Carrier for the second end-position switch of an air-driven table; one per table, 1,500 a year. It is clamped to the −x side of a round housing.

Datum: housing axis and the top of its flange, z = 0, positive rearward. The housing's outside radius is 12.66 mm at z = 0 and tapers to 12.5 mm at z = 15, then stays straight. A round of 0.5 mm fills the corner between housing and flange. At z = 19.2 a slot runs round it, with a loose nut behind it at up to 11 mm radius. An M2 × 8 screw (head 4 mm) reaches it from outside on the line y = 0, and its tip may go in to 7.7 mm radius.

The switch is 4 mm in diameter and 13 mm long, lies parallel to the axis and must touch the housing, as a magnet inside works it. It goes on the +y side of the screw. Its 2.4 mm lead leaves rearward, and its indicator, 10.6 mm from the front end, must be visible.

Stay within 25 mm radius and below z = 25.

The switch has to lie against the housing and stay there while the block is moved round. So the block is a shell that is open toward the housing, moulded in PBT-GF30 and parted along its seat. The seat copies the housing, taper included, so the block doesn't rock.

A groove 4.2 mm wide holds the switch, potted in, at y = 4.3. A narrower groove of 2.8 mm lets the lead out at the rear. A 2 mm window at z = 12.5 shows the indicator.

The screw goes through an ear that reaches up across the slot to z = 21.5. The ear is cut back to 15.7 mm radius, so the M2 × 8 screw ends at 7.7 mm and still has over 3 mm in the nut. It stops at y = 2.6 to let the lead pass beside it.

Next to the groove the block is cored out, leaving walls of about 1.4 mm, so it doesn't sink as it cools. Its flat outer face lies 18 mm from the axis, and its far corner reaches 19.4 mm.

CAD program (CadQuery, mm):

```python
"""Switch block B."""

import math
import cadquery as cq

EDGE = 0.3
LEAD_IN = 0.5
MOULD_PLAY = 0.2
DRAFT, ROOT_R = 0.6, 0.5  # degrees of draft, and the radius in inside corners
SWITCH_M = 2
CLEAR = {2: 2.2, 3: 3.4, 4: 4.3}  # ISO 273 clearance holes
SWITCH_D, SWITCH_L, LEAD_D = 4, 13, 2.4
FLANGE_H = 4.5
BARREL_D = 25
BARREL_H = 22.5
RAIL_GAP = 2.4
HOLDER_X, HOLDER_Y, HOLDER_L, EAR_X, EAR_END = 18, (-3.2, 7.8), 16.4, 15.7, 21.5
RAIL_LAND = 3
HOLDER_FOOT = 9
HOLDER_WALL = 1.4
HOLDER_LIFT = 0.5
EAR_Y = 2.6
EAR_CORNER = 2
SWITCH_Y = 4.3
LAMP_D, LAMP_Z = 2, 12.5  # window for the switch's indicator
SLOPE = math.tan(math.radians(DRAFT))
BARREL_ROOT_R = BARREL_D / 2 + (BARREL_H - RAIL_LAND - FLANGE_H) * SLOPE
SWITCH_X = math.sqrt((BARREL_ROOT_R + SWITCH_D / 2) ** 2 - SWITCH_Y ** 2)
SWITCH_Z = HOLDER_LIFT + HOLDER_WALL  # above the flange
RAIL_Z = BARREL_H + RAIL_GAP / 2 - FLANGE_H  # middle of the T-slot, above the flange


def switch_block_seat():
    """The barrel, as the switch block lies on it."""
    points = [(0, 0), (BARREL_ROOT_R, 0), (BARREL_D / 2, BARREL_H - RAIL_LAND - FLANGE_H), (BARREL_D / 2, BARREL_H), (0, BARREL_H)]
    return cq.Workplane("XZ").polyline(points).close().revolve(360, (0, 0, 0), (0, 1, 0))


def switch_block_outside():
    low, high = HOLDER_Y
    foot = cq.Workplane("YZ", origin=(HOLDER_FOOT, 0, 0))
    ear_plan = (
        cq.Sketch()
        .polygon([(low, HOLDER_LIFT), (EAR_Y, HOLDER_LIFT), (EAR_Y, EAR_END), (low, EAR_END), (low, HOLDER_LIFT)])
        .vertices(">Y")
        .fillet(EAR_CORNER)
        .reset()
    )
    ear = foot.placeSketch(ear_plan).extrude(HOLDER_X - HOLDER_FOOT, taper=DRAFT)
    # the holder starts inside the ear, so that the inside corner between them stays sharp
    holder = (
        foot.polyline([(0, HOLDER_LIFT), (high, HOLDER_LIFT), (high, HOLDER_L), (0, HOLDER_L)])
        .close()
        .extrude(HOLDER_X - HOLDER_FOOT, taper=DRAFT)
    )
    above_ear = (
        cq.Workplane("XY")
        .box(HOLDER_X, HOLDER_X, EAR_END, centered=(False, True, False))
        .translate((EAR_X, 0, HOLDER_L - (EAR_X - HOLDER_FOOT) * SLOPE))
    )
    return (
        ear.union(holder)
        .cut(above_ear)
        .faces(">X")
        .edges()
        .filter(lambda edge: edge.Center().z < HOLDER_L - 1)
        .chamfer(LEAD_IN)
    )


def make_switch_block_a():
    """Holds a reed switch, potted in its groove, against the barrel. One screw through its ear draws it to the loose nut behind the slot."""
    low, groove = HOLDER_Y[0], SWITCH_D + MOULD_PLAY
    block = switch_block_outside().cut(switch_block_seat())

    for width, length in ((groove, SWITCH_L + MOULD_PLAY), (LEAD_D + 2 * MOULD_PLAY, HOLDER_L)):
        block = block.cut(
            cq.Workplane("XY", origin=(SWITCH_X / 2, SWITCH_Y, SWITCH_Z))
            .slot2D(SWITCH_X + width, width)
            .extrude(length)
        )

    pocket_w = SWITCH_Y - groove / 2 - low - 2 * HOLDER_WALL
    pocket = (
        cq.Workplane("YZ", origin=(HOLDER_FOOT, low + HOLDER_WALL + pocket_w / 2, SWITCH_Z + SWITCH_L / 2))
        .placeSketch(cq.Sketch().rect(pocket_w, SWITCH_L).vertices().fillet(ROOT_R).reset())
        .extrude(HOLDER_X - HOLDER_WALL - HOLDER_FOOT, taper=DRAFT)
        .faces(">X")
        .edges()
        .fillet(EDGE)
    )
    screw_hole = cq.Workplane("YZ", origin=(EAR_X, 0, RAIL_Z)).circle(CLEAR[SWITCH_M] / 2).extrude(-EAR_X)
    lamp_hole = cq.Workplane("YZ", origin=(HOLDER_X, SWITCH_Y, LAMP_Z)).circle(LAMP_D / 2).extrude(SWITCH_X - HOLDER_X)
    return block.cut(pocket).cut(screw_hole).cut(lamp_hole)


result = make_switch_block_a().mirror("YZ")
```
